The pitch reducer of a robot's wrist shows at the side of the hand and needs a lid that keeps its grease in and coolant out. Take heights from the hand's side face.

The reducer's flange lies on that face, 104 mm across and 8 thick. Above it a round back plate of 79.96 mm reaches to 20. Eight M5 screws on a 93 mm circle, the first at 22.5°, go through the lid and the flange into threads in the hand, and clamp both. Grease is filled on the axis through an M10×1 plug with a bonded seal.

The lid swings with the hand, ±130° at 330°/s, close to workpieces and machine doors, and may get knocked. 400 a year.

Since its screws also hold the reducer, the lid has to bear on the flange and nowhere else. Its skirt fits round the flange at 104.2 mm but ends 0.5 mm short of the hand, so the clamping force can't go astray. The lid has no groove for a ring, so its joint with the flange gets liquid sealant, in an unbroken bead inside the circle of screws.

The lid is round throughout, so it is turned from 6061-T6: 112 mm across, top at 27 mm. An 80 mm bore fits over the back plate and clears its end by 1 mm. The roof is 6 mm thick and takes the M10×1 plug in the middle.

The screw heads sit in counterbores at height 15, below the outside, where knocks don't reach them. That leaves 7 mm of metal under each head. The outer edge is rounded to 12 mm, so that the lid glances off what it touches.

The model, in FreeCAD:

```python
"""End cover."""

import FreeCAD as App
import Part
from FreeCAD import Vector
import math

LEAD = 0.5  # lead-in chamfer
CLEAR = {3: 3.4, 4: 4.5, 5: 5.5, 6: 6.6, 8: 9, 10: 11, 12: 13.5, 20: 22}
COUNTERBORE = {4: 7.5, 5: 9.5, 6: 11, 8: 14}


def polar(r, degrees):
    return r * math.cos(math.radians(degrees)), r * math.sin(math.radians(degrees))


def bolt_circle(m, pcd, count, first=0):
    return m, [polar(pcd / 2, first + 360 * k / count) for k in range(count)]


PITCH_GEAR_BODY, PITCH_GEAR_FLANGE, PITCH_GEAR_THICK = 80, 104, 8
PITCH_GEAR_CASE_BOLTS = bolt_circle(5, 93, 8, 22.5)
PLUG_M = 10
END_COVER_D, END_COVER_HEIGHT, END_COVER_GRIP = 112, 27, 15


def turned(profile):
    """Revolves corners (diameter, z) about the z axis; a third number rounds that corner."""
    points = [Vector(p[0] / 2, 0, p[1]) for p in profile]
    face = Part.Face(Part.makePolygon(points + points[:1]))
    solid = face.revolve(Vector(0, 0, 0), Vector(0, 0, 1), 360)
    for d, z, radius in (p for p in profile if len(p) == 3):
        rim = [e for e in solid.Edges
               if isinstance(e.Curve, Part.Circle)
               and abs(e.Curve.Radius - d / 2) < 1e-5
               and abs(e.Curve.Center.z - z) < 1e-5]
        solid = solid.makeFillet(radius, rim)
    return solid


def bore(z, d, depth, points=((0, 0),), above=0):
    """Flat-bottomed holes into a face; above clears what stands over it."""
    return [Part.makeCylinder(d / 2, depth + above, Vector(x, y, z - depth)) for x, y in points]


def counterbored(z, bolts, depth, above):
    """Clearance holes under the plane on which the heads bear, and the heads' room above it."""
    m, points = bolts
    return bore(z, CLEAR[m], depth, points) + bore(z, COUNTERBORE[m], 0, points, above)


def ring(outside, inside):
    """A closed profile from an outside and an inside that both run toward +z."""
    return [*outside, *inside[::-1]]


def mouth(d, z, way):
    """The two corners of a bore's lead-in."""
    return [(d, z - way * LEAD), (d + 2 * LEAD, z)][::way]


END_COVER = (
    [(END_COVER_D, 0.5), (END_COVER_D, END_COVER_HEIGHT, 12)],
    [
        *mouth(PITCH_GEAR_FLANGE + 0.2, 0.5, -1),
        (PITCH_GEAR_FLANGE + 0.2, PITCH_GEAR_THICK),
        *mouth(PITCH_GEAR_BODY, PITCH_GEAR_THICK, -1),
        (PITCH_GEAR_BODY, END_COVER_HEIGHT - 6),
        (PLUG_M, END_COVER_HEIGHT - 6),
        (PLUG_M, END_COVER_HEIGHT),
    ],
)

# over the pitch reducer
cover = turned(ring(*END_COVER))
for hole in counterbored(END_COVER_GRIP, PITCH_GEAR_CASE_BOLTS, END_COVER_GRIP - PITCH_GEAR_THICK, 20):
    cover = cover.cut(hole)

result = cover.removeSplitter()
Part.show(result)
```
